- Stiffens the thin floor of a folding wood stove against heat and the weight of logs, about 2 kg.
- Two per stove, 4,000 a year.
- Datum: centre of the floor's underside; x along the stove, y across.
- The floor is 1 mm titanium sheet, 448 x 217 mm. One rib goes under each half, centred at y ±48, and is joined to the floor for good.
- When the stove is packed, the leg frames fold up flat below the floor and rest against the ribs. The upper face of their webs is then 5 mm below the floor, and they cross the ribs at x 48 to 66 and 152 to 166, on both sides of the centre.
- Every gram is carried on a sled.

Only 5 mm is free between the floor and the folded legs, and the rib has to fill it to act as their rest. A hat section does both jobs. Its 34 mm crown stands 4 mm off the floor, and with the sheet's own 1 mm its lower face is exactly 5 mm down.

It is titanium grade 2, like the floor, so the two expand alike. The strip is laser cut and bent on a brake, with 30° slopes. A flat foot 10 mm wide along each side gives spot-weld electrodes room.

At 320 mm long it reaches x ±160, so both bands of each leg frame land on it.

Six cut-outs of 40 x 22 mm lighten the crown by about 22 g out of 103 g. They leave 12 mm bars between them and 6 mm along each edge, and the sloping sides, which give the section its depth, stay whole.

CAD program (CadQuery, mm):

```python
"""Floor rib. The origin is the middle of the crown's lower face, 5 mm below the floor's underside and at y 48 or -48 from the floor's centre; z points up to the floor."""

from math import cos, radians, sin
import cadquery as cq

T, R = 1, 1
HAT_SLOPE, WELD_FOOT = 30, 10  # of the stiffeners
RIB = (320, 34)
RIB_RISE = 4
RIB_CUT, RIB_GRID = (40, 22, 6), (52, 1, 6, 1)  # a grid is two pitches and two counts


def slant(rise, angle):
    """The straight part of a step."""
    return (rise - (2 * R + T) * (1 - cos(radians(angle)))) / sin(radians(angle))


def hat(length, crown, rise, foot):
    """A strip that steps up to a weld foot along each side."""
    c, s = cos(radians(HAT_SLOPE)), sin(radians(HAT_SLOPE))
    leg = slant(rise, HAT_SLOPE)
    half = (
        cq.Workplane("YZ")
        .lineTo(crown / 2, 0)
        .tangentArcPoint(((R + T) * s, (R + T) * (1 - c)))
        .line(leg * c, leg * s)
        .tangentArcPoint((R * s, R * (1 - c)))
        .line(foot, 0)
        .line(0, T)
        .line(-foot, 0)
        .tangentArcPoint((-(R + T) * s, -(R + T) * (1 - c)))
        .line(-leg * c, -leg * s)
        .tangentArcPoint((-R * s, -R * (1 - c)))
        .lineTo(0, T)
        .close()
        .extrude(length / 2, both=True)
    )
    return half.mirror("XZ", union=True)


cut_length, cut_height, cut_corner = RIB_CUT
cutouts = (
    cq.Workplane("XY")
    .rarray(*RIB_GRID)
    .box(cut_length, cut_height, T, centered=(True, True, False))
    .edges("|Z")
    .chamfer(cut_corner)
    .edges("|Z")
    .fillet(1)
)

rib = hat(*RIB, RIB_RISE, WELD_FOOT).cut(cutouts)

result = rib
```
